400 short arms a year are needed to hold a welding torch off to the side of a robot's tool axis, so that its bent neck points back at the work.

Datum: the tool axis at the flat face of the hub behind; x forward, y up, mm.

- Hub: two M6 screws at y −4 and 12 enter by about 12; 4 mm pins at y −14 and 22.
- Torch: its flat lug, 36 wide, lies on the arm's left side, looking forward, with its face 10 from the tool axis, along a line rising at 45° from the datum. M6 screws at 96 and 116 along that line, 4 mm pins at 90 (11 above it) and 122 (11 below).
- Hub screws lie on both sides of the foot, so it may be up to 24 thick.
- Load: 100 N in any direction at the wire tip, 344 ahead of the hub.
- Spatter and heat from the arc.

All torch features lie on one flat side, so the arm can be a single piece of 6061-T6 plate, laser cut to outline with no bend or weld.

The plate is 20 mm thick because the hub's M6 screws enter its edge. That leaves 7 mm of metal on each side of the thread and stays within the space between the hub's screws. The root face is milled, since a cut edge is not flat enough to set the torch's angle.

The foot is 54 mm long and spreads beyond both pins. From it the arm runs at 45° and is 36 mm wide at its end, matching the torch lug. A sideways 100 N at the wire tip makes 34 Nm; even over the narrow end, less an M6 hole, stress stays under 20 MPa.

The torch's threads go right through. Rounded corners and tumbled edges spare the cables.

The model, in build123d:

```python
"""Holder arm."""

from math import cos, radians, sin, tan
from build123d import *

DRILL_POINT, HSS_POINT = 140, 118  # carbide drills, and the large ones
PITCH = {3: 0.5, 4: 0.7, 5: 0.8, 6: 1, 8: 1.25, 10: 1.5, 12: 1.75, 16: 2, 20: 2.5}
HOLDER_ANGLE, HOLDER_LENGTH, HOLDER_W, HOLDER_T = 45, 128, 36, 20
TORCH_DOWEL = (4, 12)


def polar(r, angle):
    return r * cos(radians(angle)), r * sin(radians(angle))


def up(z, x=0, y=0):
    return Pos(x, y, z)


def down(z, x=0, y=0):
    return Plane((x, y, z), (1, 0, 0), (0, 0, -1)).location


def rear(x, y=0, z=0):
    return Plane((x, y, z), (0, -1, 0), (-1, 0, 0)).location


def spots(face, points):
    return [face * Pos(*point) for point in points]


HOLDER_ROOT_XY = [(0, -4), (0, 12)]
TORCH_LUG_XY = [(HOLDER_LENGTH - 12, 0), (HOLDER_LENGTH - 32, 0)]
ROOT_DOWEL_XY = [(0, -14), (0, 22)]
LUG_DOWEL_XY = [(HOLDER_LENGTH - 6, 11), (HOLDER_LENGTH - 38, -11)]
FEATURES = []


def note(kind, **sizes):
    FEATURES.append({"kind": kind, **sizes})


def point_length(d, point=0):
    return d / 2 / tan(radians((point or (DRILL_POINT if d < 24 else HSS_POINT)) / 2))


def sink(places, *wall):
    """Round holes with this (r, z) wall."""
    hole = Solid.revolve(Plane.XZ * Face(Wire.make_polygon([(0, wall[0][1]), *wall])), 360, Axis.Z)
    add([place * hole for place in places], mode=Mode.SUBTRACT, clean=False)


def drilled(places, d, depth, finished_d=0, finished_depth=0, point=0):
    mouth = [(finished_d / 2, 0), (finished_d / 2, -finished_depth)] if finished_d else []
    sink(places, *mouth, (d / 2, -finished_depth), (d / 2, -depth), (0, -depth - point_length(d, point)))
    note("drill", places=places, d=d, depth=depth)


def reamed(places, d, depth, point=0):
    drilled(places, d - 0.15, depth + 0.6, d, depth + 0.5, point)
    note("ream", places=places, d=d, depth=depth)


def torch_dowel_holes(places):
    reamed(places, TORCH_DOWEL[0], TORCH_DOWEL[1] / 2)


def tapped(places, d, depth, fine=0):
    pitch = fine or PITCH[d]
    drilled(places, d - pitch, depth + 2 * pitch, d, depth)
    note("tap", places=places, d=d, depth=depth, fine=fine)


def rounded_outline(*points):
    """A polygon of (x, y, corner radius)."""
    with BuildSketch() as outline:
        Polygon(*[point[:2] for point in points], align=None)
        for x, y, radius in points:
            if radius:
                fillet(outline.vertices().sort_by_distance((x, y, 0))[0], radius)
    return outline.face()


def holder_arm_outline():
    (x, z), (u, v) = polar(HOLDER_LENGTH, HOLDER_ANGLE), polar(HOLDER_W / 2, HOLDER_ANGLE + 90)
    return rounded_outline((0, -24, 0), (17, -16, 10), (x - u, z - v, 8), (x + u, z + v, 8), (0, 30, 0))


with BuildPart() as arm:
    extrude(holder_arm_outline(), HOLDER_T / 2, both=True)
    tapped(spots(up(HOLDER_T / 2) * Rot(0, 0, HOLDER_ANGLE), TORCH_LUG_XY), 6, HOLDER_T + 2)
    tapped([rear(0, z, y) for y, z in HOLDER_ROOT_XY], 6, 14)
    torch_dowel_holes([rear(0, z, y) for y, z in ROOT_DOWEL_XY] + spots(Rot(0, 0, HOLDER_ANGLE) * down(-HOLDER_T / 2), LUG_DOWEL_XY))

result = arm.part
```
